Two of these per motor, 8,000 a year, clamp a steel yoke between two aluminium end shields, whose joints at 52 mm radius must not slip under a torque reaction of 1.3 Nm. Measured from the outer face of a 5.3 x 10 mm washer on the rear shield, the bolt passes a 5.5 mm hole and the length of the motor, and finds an M5 thread in the front shield from 169 to 181.3 mm. Its axis lies 44 mm from the motor's, between an armature of 39 mm radius and a yoke of 50 mm bore radius, with magnets 7.6 mm away on each side, and the washer lies in a recess whose wall stands 5.8 mm from the bolt's axis.

At a friction of 0.15 the torque needs only 1.3 / (0.052 x 0.15) = 170 N of clamping from both bolts together. Tightening therefore loads the bolt most, and I harden it to class 8.8 for that.

The bolt is headed from wire and the M5 thread is rolled on it. Rolling pushes metal outward from the wire's size, so the shank needs no turning down. A rolled thread's pitch diameter comes out near the size of its wire, and for M5 it may be 4.46 mm at most. Wire of 4.5 mm would leave it about 0.04 mm too thick, so wire and shank are 4.4 mm. Their 15.2 mm2 still exceeds the 14.2 mm2 stress area of the thread.

A length of 180 mm under the head puts 11 mm of thread into the aluminium, 10.4 mm of it full, and stops 1.3 mm before the full thread ends, so the bolt cannot bottom. The thread is 22 mm long and starts 11 mm before the boss, which keeps its run-out clear of the hole. A square end, 5 mm across, could catch or cross in the aluminium thread, which nobody sees at that depth. A 0.6 mm chamfer brings the end down to 3.8 mm across, so it enters the 4.2 mm tapping hole before the threads meet.

The head is 8.5 mm across and fits beside the recess wall. Its 4 mm hexagon socket is turned from behind and needs no room for a spanner. Zinc plating protects the exposed head.

The model, in build123d:

```python
"""Tie bolt. Its shank keeps the size of the wire on which the M5 thread is rolled."""

from build123d import *

TIE_L = 180


def section(points):
    """Half the section of a round piece, from its (r, z) corners."""
    return Face(Wire.make_polygon([(r, 0, z) for r, z in points]))


TIE_SHANK, TIE_THREAD_L, TIE_HEAD_D, TIE_HEAD_H, TIE_KEY, TIE_SOCKET = 4.4, 22, 8.5, 5, 4, 2.5  # the head of ISO 4762 M5
TIE_HEAD = [(TIE_SHANK / 2, -0.3), (TIE_SHANK / 2 + 0.3, 0), (TIE_HEAD_D / 2 - 0.2, 0), (TIE_HEAD_D / 2, 0.2), (TIE_HEAD_D / 2, TIE_HEAD_H - 0.4), (TIE_HEAD_D / 2 - 0.4, TIE_HEAD_H), (0, TIE_HEAD_H)]

with BuildPart() as bolt:
    # The end is chamfered to start unseen in the front shield's thread
    revolve(section([(0, -TIE_L), (1.9, -TIE_L), (2.5, 0.6 - TIE_L), (2.5, TIE_THREAD_L - TIE_L), (TIE_SHANK / 2, TIE_THREAD_L - TIE_L), *TIE_HEAD]), Axis.Z)
    with BuildSketch(Plane.XY.offset(TIE_HEAD_H)):
        RegularPolygon(TIE_KEY / 2, 6, major_radius=False)
    extrude(amount=-TIE_SOCKET, mode=Mode.SUBTRACT)

result = bolt.part
```
